- Keeps a spur pinion on the shaft of a robot's swing motor, inside an oil-filled gear case.
- The pinion's bore is 32 mm. The shaft ends 19 mm inside it, so the part has to bridge the open bore.
- An M8 cap screw on the axis, head 13 mm across and 8 mm high, goes through the part into the shaft. It is secured with thread lock and tightened to 3 N m, about 1.9 kN.
- The teeth have a root diameter of 55 mm; nothing may stand out beyond that.
- From the pinion's end face to the case's floor there are 15 mm, screw head included.
- Spur teeth make no end thrust; the motor reverses all day.
- Quantity: 300 a year.

A standard M8 washer would fall into the 32 mm bore, so this one is made: 44 mm across, with a 9 mm hole. That gives a ring of contact about 5 mm wide on the pinion's face, after chamfers, and stays 5.5 mm inside the tooth roots.

The middle is unsupported, which makes thickness the real choice. As a plate held at its rim and pressed at its hole, it sees roughly 2 × 1,900 / 4² = 240 MPa at 4 mm. C45 bears that. Half the thickness would mean four times the stress, and the washer would dish. The low tightening torque matters for the same reason.

With the screw's head on top, the stack is 12 mm high and clears the case's floor by 3 mm. The washer is turned and parted from bar, with broken edges. Both faces are flat, so it can go on either way round.

The model, in build123d:

```python
"""Pinion washer."""

import math
from types import SimpleNamespace as Sizes
from build123d import *

LEAD_IN = 0.6
CLEARANCE = {3: 3.4, 4: 4.5, 5: 5.5, 6: 6.6, 8: 9, 10: 11, 12: 13.5, 16: 17.5}


def listed(places):
    return [places] if isinstance(places, Location) else list(places)


def wrapped(circles, inset=0.0):
    """The outline that runs anticlockwise round circles (x, y, radius), like a belt; a negative radius is a hollow."""
    rounds = [(Vector(x, y), r - inset if r else 0) for x, y, r in circles]
    lines = []
    for (a, ra), (b, rb) in zip(rounds, rounds[1:] + rounds[:1]):
        out = (b - a).normalized().rotate(Axis.Z, -math.degrees(math.acos((ra - rb) / (b - a).length)))
        lines.append((a + out * ra, b + out * rb))
    edges = []
    for (start, end), (onward, _) in zip(lines, lines[1:] + lines[:1]):
        edges.append(Edge.make_line(start, end))
        if (onward - end).length > 1e-6:
            edges.append(Edge.make_tangent_arc(end, end - start, onward))
    return Wire(edges)


def cornered(corners):
    """The circles that round the corners (x, y, radius) of an anticlockwise polygon."""
    circles = []
    for k, (x, y, *radius) in enumerate(corners):
        here, r = Vector(x, y), sum(radius)
        back, ahead = ((Vector(*corners[(k + step) % len(corners)][:2]) - here).normalized() for step in (-1, 1))
        centre = here + (back + ahead) * (r / back.cross(ahead).length) if r else here
        circles.append((centre.X, centre.Y, math.copysign(r, ahead.cross(back).Z)))
    return circles


def outline(corners):
    return Face(wrapped(cornered(corners)))


FEATURES = []


def note(kind, name, places=(), **sizes):
    FEATURES.append(Sizes(kind=kind, name=name, places=listed(places), **sizes))


def stepped(start, steps):
    """The corners (radius, z) of steps (diameter, z where it ends); a cone has two diameters."""
    ends = lambda d: d if isinstance(d, tuple) else (d, d)
    return list(dict.fromkeys((size / 2, z) for (d, end), begin in zip(steps, [start] + [z for _, z in steps]) for size, z in zip(ends(d), (begin, end))))


def turned(start, outside, inside=0, edge=LEAD_IN):
    """A round part along z, from its steps outside and its bore or steps inside; outer corners are chamfered where there is room."""
    inside = inside if isinstance(inside, list) else [(inside, outside[-1][1])]
    corners = [Vector(p) for p in stepped(start, outside) + stepped(start, inside)[::-1]]
    profile = []
    for k, here in enumerate(corners):
        back, ahead = corners[k - 1] - here, corners[(k + 1) % len(corners)] - here
        size = min(edge, 0.4 * back.length, 0.4 * ahead.length)
        as_drilled = k >= 2 * len(outside) and here.X <= 12.5 and start < here.Y < outside[-1][1]
        broken = here.X > 0 and ahead.cross(back).Z > 0 and size >= 0.2 and not as_drilled
        profile += [(p.X, p.Y) for p in ([here + back.normalized() * size, here + ahead.normalized() * size] if broken else [here])]
    revolve(Plane.XZ * outline(profile), Axis.Z)
    note("turned", "profile", profile=profile)


with BuildPart() as part:
    turned(0, [(44, 4)], CLEARANCE[8])

result = part.part
```
